We need the member that carries both front castors of a serving robot, and a small scanner between them. Heights are from the top of the steel bottom plate; y is from the drive axle, forward negative.

The plate is tapped M4 at x = ±210, y = −243 and −275. The castors' swivel axes stand at x = ±130, y = −285. Their 60 mm square top plates have M5 clearance holes on a 46 mm square and bear against a face 61 mm up. Each castor needs a clear circle of 112 mm to swivel. The scanner hangs from the same face on M3 studs at x = ±20, y = −275 and −315.

Under hard braking each castor pushes up with 205 N. Castors must be changeable from below, with no access from above. The floor is often wet. 150 a year.

Both castors need a stiff face 61 mm above the plate, with screws that go in from underneath. I bend a bridge from 3 mm mild steel, laser-cut and zinc-plated, and tap its top M5 and M3, so no nut has to be held above.

The uprights stand 376 mm apart inside. That leaves 58 mm from each swivel axis, against the 56 mm it needs. The top reaches forward to y = −322, past the castor plates.

From the feet's screws to the castor is 80 mm, so between the castors the moment is up to 205 N × 80 mm = 16.4 N·m. Beside the two 50 mm windows only 39 mm of flat sheet is left, which would see about 280 MPa, above yield. A rib turned up along the back edge, to 20 mm above the underside, brings that to about 50 MPa.

The feet have 5.2 mm holes for the M4 screws, because four bends add up their scatter.

The model, in CadQuery:

```python
"""Crossmember. A wide bridge with a rib turned up along its back. Its top reaches forward over the castors, and is tapped for them and for the scanner between them."""

import cadquery as cq

PLATE_Z = 20
PLATE_T = 4
PLATE_TOP = PLATE_Z + PLATE_T
FRONT_CASTOR = (130, -285)  # as far out as they can swivel inside the robot's shell; the front pair stands well forward, against the moment of the tray that the robot carries in front
CASTORS = [(s * FRONT_CASTOR[0], FRONT_CASTOR[1]) for s in (1, -1)]
CASTOR_H = 85
CASTOR_HOLES = (46, 46)
BRIDGE_T = 3
BRIDGE_FOOT = 31
BRIDGE_H = CASTOR_H - PLATE_TOP
CROSS_SPAN, CROSS_W, CROSS_Y, CROSS_HOLES, CROSS_FRONT, CROSS_FRONT_W, CROSS_RIB_H, CROSS_WINDOW, CROSS_WINDOW_X = 376, 52, -259, (420, 32), -322, 324, 20, (50, 50), 65
FOOT_HOLE_D = 5.2  # for M4, with room for the scatter of four bends
SCANNER_HOLES = (40, 40)
HEM_SCANNER_Y = -295


def grid(dx, dy):
    return [(x * dx / 2, y * dy / 2) for x in (1, -1) for y in (1, -1)]


def bridge(span, height, foot, t, width, foot_holes):
    """A bridge on two feet; span and height are inside. The inside radii are one thickness."""
    x = span / 2
    piece = (
        cq.Workplane("XZ")
        .moveTo(0, height)
        .lineTo(x - t, height)
        .tangentArcPoint((x, height - t), relative=False)
        .lineTo(x, 2 * t)
        .tangentArcPoint((x + 2 * t, 0), relative=False)
        .lineTo(x + foot, 0)
        .lineTo(x + foot, t)
        .lineTo(x + 2 * t, t)
        .tangentArcPoint((x + t, 2 * t), relative=False)
        .lineTo(x + t, height - t)
        .tangentArcPoint((x - t, height + t), relative=False)
        .lineTo(0, height + t)
        .mirrorY()
        .extrude(width / 2, both=True)
    )
    piece = piece.faces("<X or >X").edges("|Z").fillet(4)
    holes = cq.Workplane("XY").pushPoints(grid(*foot_holes)).circle(FOOT_HOLE_D / 2).extrude(t)
    return piece.cut(holes)


CASTOR_SPOTS = [(cx + x, cy + y) for cx, cy in CASTORS for x, y in grid(*CASTOR_HOLES)]
HEM_SCANNER_SPOTS = [(x, HEM_SCANNER_Y + y) for x, y in grid(*SCANNER_HOLES)]

t, back, front = BRIDGE_T, CROSS_Y + CROSS_W / 2, CROSS_Y - CROSS_W / 2
member = bridge(CROSS_SPAN, BRIDGE_H, BRIDGE_FOOT, t, CROSS_W, CROSS_HOLES).translate((0, CROSS_Y, 0))

half = [(CROSS_FRONT_W / 2, CROSS_FRONT), (CROSS_SPAN / 2 - 4 * t, front)]
shelf = (
    cq.Workplane("XY", origin=(0, 0, BRIDGE_H))
    .polyline(half + [(-x, y) for x, y in half[::-1]])
    .close()
    .extrude(t)
    .faces("<Y")
    .edges("|Z")
    .fillet(6)
)

rib = (
    cq.Workplane("YZ")
    .moveTo(back - t, BRIDGE_H)
    .lineTo(back + t, BRIDGE_H)
    .tangentArcPoint((back + 3 * t, BRIDGE_H + 2 * t), relative=False)
    .lineTo(back + 3 * t, BRIDGE_H + CROSS_RIB_H)
    .lineTo(back + 2 * t, BRIDGE_H + CROSS_RIB_H)
    .lineTo(back + 2 * t, BRIDGE_H + 2 * t)
    .tangentArcPoint((back + t, BRIDGE_H + t), relative=False)
    .lineTo(back - t, BRIDGE_H + t)
    .close()
    .extrude(CROSS_SPAN / 2 - 4 * t, both=True)
)

windows = (
    cq.Workplane("XY", origin=(0, 0, BRIDGE_H))
    .pushPoints([(CROSS_WINDOW_X, FRONT_CASTOR[1]), (-CROSS_WINDOW_X, FRONT_CASTOR[1])])
    .rect(*CROSS_WINDOW)
    .extrude(t)
    .edges("|Z")
    .fillet(8)
)
castor_holes = cq.Workplane("XY", origin=(0, 0, BRIDGE_H)).pushPoints(CASTOR_SPOTS).circle(5 / 2).extrude(t)
scanner_holes = cq.Workplane("XY", origin=(0, 0, BRIDGE_H)).pushPoints(HEM_SCANNER_SPOTS).circle(3 / 2).extrude(t)

result = member.union(shelf).union(rib).cut(windows).cut(castor_holes).cut(scanner_holes)
```
